The user pushes a mower by the closed end of a U-shaped handle made of coated 19 mm steel tube, with legs 320 mm apart between centres and corner bends of 45 mm centreline radius. Measured down each leg from the crossbar's centreline, a clamping knob reaches up to 341 mm, and the tube is open below it, so a covering can be put on from there before the handle is joined. Hands may hold the crossbar or either corner, wet or gloved, with pushes up to 150 N, and the covering must not creep round or along the tube; 50,000 are wanted a year.

Hands go to the corners as well as the crossbar, so one continuous sleeve covers all of it. It is foam, which cushions the push and bends round the corners. It is extruded straight and cut to length, needing no mould.

The bore is 16 mm on a 19 mm tube, and this stretch of 3 mm, or 19%, holds the sleeve without glue. A bore of 18.6 mm would slide on more easily, but a stretch of 0.4 mm, or 2%, is too slight: the bore of extruded foam can vary by 0.5 mm, so some sleeves would sit loose and creep under a wet hand. At 16 mm even the widest bore still stretches by 2.5 mm. So tight a sleeve is blown on with compressed air, from an open end of the tube and round both bends. A 5.5 mm wall makes the outside 27 mm, which the tube stretches to about 29 mm, a fuller handful than the bare tube. The model below has the sleeve's sizes before it is stretched.

The sleeve follows the tube for about 460 mm and ends 89 mm down each leg. That is 44 mm past the bend, so a hand at the corner still lies wholly on foam, and the ends stay far above the knobs. The section is the same all along, so there is no joint to open.

The part in OpenSCAD (millimetres):

```openscad
// Grip, bent as it sits on the handle, its section not yet stretched: x runs across from the middle, y up the legs; the crossbar's centreline is at y = 967.

$fn = 96;

TUBE_D = 19;
BEND_R = 45;
UPPER_X = 160;
TOP_Y = 967;
GRIP_D = 27; // the tube stretches the outside to about 29
GRIP_BORE = TUBE_D - 3;
GRIP_FROM = 878;

eps = 0.01;

module section() {
    difference() {
        circle(d = GRIP_D);
        circle(d = GRIP_BORE);
    }
}

module leg() {
    translate([UPPER_X, GRIP_FROM, 0])
        rotate([-90, 0, 0])
            linear_extrude(height = TOP_Y - BEND_R - GRIP_FROM + eps)
                section();
}

module bend() {
    translate([UPPER_X - BEND_R, TOP_Y - BEND_R, 0])
        rotate_extrude(angle = 90)
            translate([BEND_R, 0])
                section();
}

module crossbar() {
    translate([0, TOP_Y, 0])
        rotate([0, 90, 0])
            linear_extrude(height = 2 * (UPPER_X - BEND_R + eps), center = true)
                section();
}

module rod() {
    union() {
        crossbar();
        for (side = [0, 1])
            mirror([side, 0, 0]) {
                leg();
                bend();
            }
    }
}

rod();
```
